During a scalp procedure the patient lies face down with the face on a support, which you are to design. It sits on an aluminium plate 8 mm thick and 240 mm across, whose top face and centre are the datum. The plate has a 128 mm opening for breathing and a gap 76 mm wide toward the chin; both must stay open. Screws can come from below through three 5.5 mm holes, 107 mm from the centre: left, right and opposite the chin. Four screw heads, 9 mm across and 4 mm high, stand on the plate, 76 mm to the left and right of the centre and 58 mm toward the chin and away from it. Four upright posts stand round the support, with their inner sides 132 mm from the centre. Head and tool together press with up to 100 N. The surface touches skin and is disinfected after each patient. Fifty a year.

A face needs a dished ring, which is awkward to mill and too few to mould at 50 a year. I print it in PA12, then fill and paint it so that it wipes clean.

The ring keeps the 128 mm opening and the 76 mm chin gap. Its upper face rises from 19 mm beside the bevelled opening to 27 mm at 200 mm diameter, and on to a rim 35 mm high, so the face settles toward the middle. At 248 mm across, the rim stays 8 mm clear of the posts.

A solid ring would be heavy and warp as it cools. So it is hollow, with walls of about 3 to 5 mm, down to 1.7 mm under the bevel at the opening and 1.5 mm where the chin gap's rounded edge crosses it, and open underneath, where the loose powder falls out and the plate closes it. The hollow also clears the four screw heads on the plate. Saliva or blood that crept in through the seam would be out of a wipe's reach, so the ring is set on the plate in a bead of silicone sealant, all along its lower edges.

Three columns of 12 mm inside take 4.8 mm tapping screws from below, so no screw head meets the skin. With 19 mm screws, 11 mm enter the plastic. About 4 mm of that is the point, so some 7 mm hold, which is enough, as the face presses the ring onto the plate.

The bare ring is too hard to lie on. If the face touches 40 cm² of it, 100 N press with 25 kPa, about six times the 4.3 kPa at which blood begins to be kept from the skin, and a scalp procedure can last hours. So a gel pad 20 mm thick lies in its dish, with both openings cut out and a skin that wipes clean. It lifts out, so that the ring under it is wiped too. Even if the face then touches 100 cm², 10 kPa remain, over twice that limit, so the work must also pause every half hour for the face to be lifted off the pad for a minute or two. Left sharp, the upper edges along the chin gap would press into cheeks and jaw and wear through the pad's skin, so they are rounded to 3 mm. The model below draws this rounding in narrow facets, which filler and paint smooth; pad and sealant are not drawn.

CAD program (CadQuery, mm):

```python
"""Face cradle."""

import cadquery as cq

FACE_D = 128
CRADLE_SCREWS = [(-107, 0), (107, 0), (0, 107)]
# The right upper edge along the chin gap, from within the opening out past the rim; it follows the ring's upper face
GAP_EDGE = [(38, -48, 9.5), (38, -57.48, 18.95), (38, -83.95, 23.47), (38, -90, 25.8), (42.45, -97.78, 29.53), (45.9, -103.83, 34.3), (48.59, -108.53, 35.27), (49.67, -110.43, 34.73), (52, -114.5, 28)]


def spun(profile):
    """A solid of revolution about z through (diameter, z); a third number chamfers that corner."""
    flat, points = [cq.Vector(p[0] / 2, p[1]) for p in profile], []
    for k, (here, given) in enumerate(zip(flat, profile)):
        if len(given) > 2:
            for other in (flat[k - 1], flat[(k + 1) % len(flat)]):
                points.append(here + (other - here).normalized() * given[2])
        else:
            points.append(here)
    return cq.Workplane("XZ").polyline(points).close().revolve(360, (0, 0, 0), (0, 1, 0))


def chin_gap(half):
    return (
        cq.Workplane("XY", origin=(0, 0, -5))
        .polyline([(-half, 0), (half, 0), (half, -90), (half + 40, -160), (-half - 40, -160), (-half, -90)])
        .close()
        .extrude(55)
    )


def gap_round():
    """What rounds that edge to a radius of 3, in facets that filler and paint smooth."""
    section = [(-0.8, -5), (0.23, -1.85), (0.88, -0.88), (1.85, -0.23), (5, 0.8), (-0.8, 0.8)]  # into the ring, and up from the edge
    wires = [
        cq.Wire.makePolygon([cq.Vector(x + d, y - d * x / y, z + h) for d, h in section], close=True)
        for x, y, z in GAP_EDGE
    ]
    return cq.Workplane(obj=cq.Solid.makeLoft(wires, True))


def make_face_cradle():
    """A gel pad lies in its dish, and a bead of silicone seals its lower edges to the plate."""
    outer = spun([(FACE_D, 0), (240, 0), (248, 34, 3), (232, 36, 3), (200, 25, 8), (FACE_D, 18, 5)])
    inner = spun([(134, -1), (234, -1), (241, 30), (234, 32), (201, 21.5), (134, 14)])
    posts = cq.Workplane("XY", origin=(0, 0, -5)).pushPoints(CRADLE_SCREWS).circle(12 / 2).extrude(55)
    screws = cq.Workplane("XY").pushPoints(CRADLE_SCREWS).circle(3.8 / 2).extrude(14)
    edge = gap_round()
    return (
        outer.cut(chin_gap(38))
        .cut(edge)
        .cut(edge.mirror("YZ"))
        .cut(inner.cut(chin_gap(41)).cut(posts))
        .cut(screws)
    )


result = make_face_cradle()
```
